The middle of a bobbin trolley's deck needs a cover on either side of its centreline. One design serves both sides. Measure from the deck's centre, x along and y across.

- Supports, all level: a spine to y = 25.4, a crosswise bearer to x = ±76, and a side tube from y = 379 to 430.
- Covers for the deck's ends begin at x = ±492.5.
- Posts 50.8 square stand on the centreline at x = ±208, over the spine. They rest on both covers and are welded to them.
- A 15 kg bobbin may be put down anywhere.
- People reach across the edges, and the deck is painted.
- 300 a year.

I divide the cover along the centreline because the spine lies there to carry both edges. Each sheet is 975 x 419.5 and laps the spine by 23 and the side tube by 43. It stops 8 short of the frame's outer face, which leaves a ledge for the weld.

The widest free span is 354. A 15 kg bobbin at the open end, taken by a strip 177 wide, gives about 48 MPa in 3.04 mm S235. The sheet weighs just under 10 kg, so one person can lay it.

It is laser-cut and stays flat, with corners of radius 6. Both rims are broken by 0.4, for hands and for the paint.

CAD program (CadQuery, mm):

```python
"""Deck sheet. The origin is the middle of its underside, 212.25 across from the deck's centre."""

import cadquery as cq

EDGE_BREAK = 0.4  # on the large plates whose cut edges a hand meets

SHEET_T = 3.04
DECK_W = 860
DECK_SEAM, SEAM_GAP = 490, 5

result = (
    cq.Workplane("XY")
    .box(2 * DECK_SEAM - SEAM_GAP, (DECK_W - 16 - SEAM_GAP) / 2, SHEET_T, centered=(True, True, False))
    .edges("|Z")
    .fillet(6)
    .faces("<Z or >Z")
    .edges()
    .chamfer(EDGE_BREAK)
)
```
